A wafer blade in the loader runs 250 mm back and forth, and its 4 mm vacuum hose follows in a free loop. The hose needs a support that leads it forward from a post to where the loop begins.

The post is 16 mm square with an M4 thread, 12 mm deep, in the middle of its top. Taking that thread as the origin, the hose is tied down on two adhesive mounts, 19 x 19 mm, centred 8 mm to the right and 90 and 170 mm forward. They need a flat top face.

You have 30 mm to each side, and a laser sensor begins about 230 mm forward. Only the hose's weight and its light tug act on the support. It lies in clean air near the wafers and is touched during service. Two per station, 80 a year.

A hose this light needs a flat surface and little else, so the tray is a plain strip of 3 mm aluminium 5052, laser cut without any fold.

Its width of 36 follows from the tie mounts: their outer edges lie 8 + 9.5 = 17.5 mm from the middle, just inside 18. Forward it reaches 190 mm, 10 beyond the last mount, and it stays 40 short of the sensor. Behind the post's axis it has 10 mm, enough to cover the post's top.

Thickness decides how steady the loop starts. The tray stands out 182 mm from the post, and a tug of 1 N at its end bends it by 182³ / (3 x 70,000 x 81) = 0.35 mm, which does not matter to a hose.

One 4.5 mm hole takes the M4 screw into the post. There are also three tapped M3 holes. The corners have a 2 mm radius, and tumbling takes the sharpness off the edges before black anodising.

The part in build123d (millimetres):

```python
"""Long hose tray."""

from dataclasses import dataclass, replace
from build123d import *

PITCH = {2.5: 0.45, 3: 0.5, 4: 0.7, 5: 0.8, 6: 1, 8: 1.25, 10: 1.5}
CLEARANCE = {2.5: 2.9, 3: 3.4, 3.5: 3.9, 4: 4.5, 5: 5.5, 6: 6.6, 8: 9, 10: 11}
CAP_HEAD = {2.5: 4.5, 3: 5.5, 3.5: 8, 4: 7, 5: 8.5, 6: 10, 8: 13}
Z = Vector(0, 0, 1)
ADD = Mode.ADD
CUT = Mode.SUBTRACT


def both(half):
    return -half, half


def facing(origin, z_dir, x_dir=None):
    return Location(Plane(origin=origin, x_dir=x_dir, z_dir=z_dir))


def point_in(at, point):
    return (at * Pos(*point)).position


def way_in(at, way):
    return point_in(at, way) - at.position


def rod(starts, way, d, length, mode=ADD):
    """A cylinder from one point, or from each of a list."""
    with Locations(*[facing(p, way) for p in (starts if isinstance(starts, list) else [starts])]):
        Cylinder(d / 2, length, align=(Align.CENTER, Align.CENTER, Align.MIN), mode=mode)


def bore(starts, way, d, depth):
    rod(starts, way, d, depth, CUT)


def across(axis, span):
    """The sketch plane square to an axis; its u and v are the other two axes in the order x, y, z."""
    return {"x": Plane.YZ.offset(span[0]), "y": Plane.XZ.offset(-span[1]), "z": Plane.XY.offset(span[0])}[axis]


def prism(axis, outline, span, mode=ADD):
    """An outline of (u, v) or (u, v, corner radius), drawn out along an axis."""
    with BuildSketch(across(axis, span)) as section:
        Polygon(*[corner[:2] for corner in outline], align=None)
        for u, v, radius in (corner for corner in outline if len(corner) == 3):
            fillet(section.vertices().sort_by_distance((u, v, 0))[0], radius)
    extrude(section.sketch, span[1] - span[0], dir=across(axis, span).z_dir, mode=mode)


def slab(axis, u, v, span, radius, mode=ADD):
    """A rectangle with round corners, drawn out along an axis."""
    prism(axis, [(u[0], v[0], radius), (u[1], v[0], radius), (u[1], v[1], radius), (u[0], v[1], radius)], span, mode)


@dataclass
class Screws:
    """Like screws: `heads` lie on the outer face, `way` points out of it, `grip` is the thickness clamped, `sink` the counterbore."""
    d: float
    length: float
    heads: list
    way: Vector
    grip: float
    sink: float = 0
    kind: str = "Cap screw"

    @property
    def piece(self):
        return f"{self.kind} {'' if self.kind == 'Tapping screw' else 'M'}{self.d:g}x{self.length:g}"

    def at_depth(self, depth):
        return [Vector(*head) - self.way * depth for head in self.heads]

    def moved(self, at):
        return replace(self, heads=[point_in(at, head) for head in self.heads], way=way_in(at, self.way))

    def seen_from(self, at):
        return self.moved(at.inverse())


def buttons(d, length, heads, way, grip):
    return Screws(d, length, heads, way, grip, kind="Button screw")


def clear(*sets):
    """Clearance holes and counterbores in the piece that the screws clamp."""
    for s in sets:
        bore(s.at_depth(0), -s.way, CLEARANCE[s.d], s.grip)
        if s.sink:
            bore(s.at_depth(0), -s.way, CAP_HEAD[s.d] + (0.5 if s.d < 4 else 1), s.sink)


def tap(*sets, depth=None):
    """Tapped holes, to four pitches past the tip unless a depth is given; pilot holes for tapping screws."""
    for s in sets:
        reach = s.sink + s.length - s.grip
        if s.kind == "Tapping screw":
            bore(s.at_depth(s.grip), -s.way, 2.8, reach)
        else:
            bore(s.at_depth(s.grip), -s.way, s.d, depth or reach + 4 * PITCH[s.d])


HOSE_TRAY_T = 3
HOSE_TRAY_SCREW = buttons(4, 12, [(0, 0, HOSE_TRAY_T)], Z, HOSE_TRAY_T)
TRAY_PLUGS = {tray: buttons(3, 6, [(x, y, HOSE_TRAY_T) for x, y in heads], Z, 0)  # screws close the trays' spare holes
              for tray, heads in (("Long hose tray", ((10, 31), (10, 72), (-7, 105))), ("Short hose tray", ((-4, 48), (-4, 92))))}
piece = "Long hose tray"
length = 190

with BuildPart() as part:
    slab("z", both(18), (-10, length), (0, HOSE_TRAY_T), 2)
    clear(HOSE_TRAY_SCREW)
    tap(TRAY_PLUGS[piece], depth=HOSE_TRAY_T)

result = part.part
```
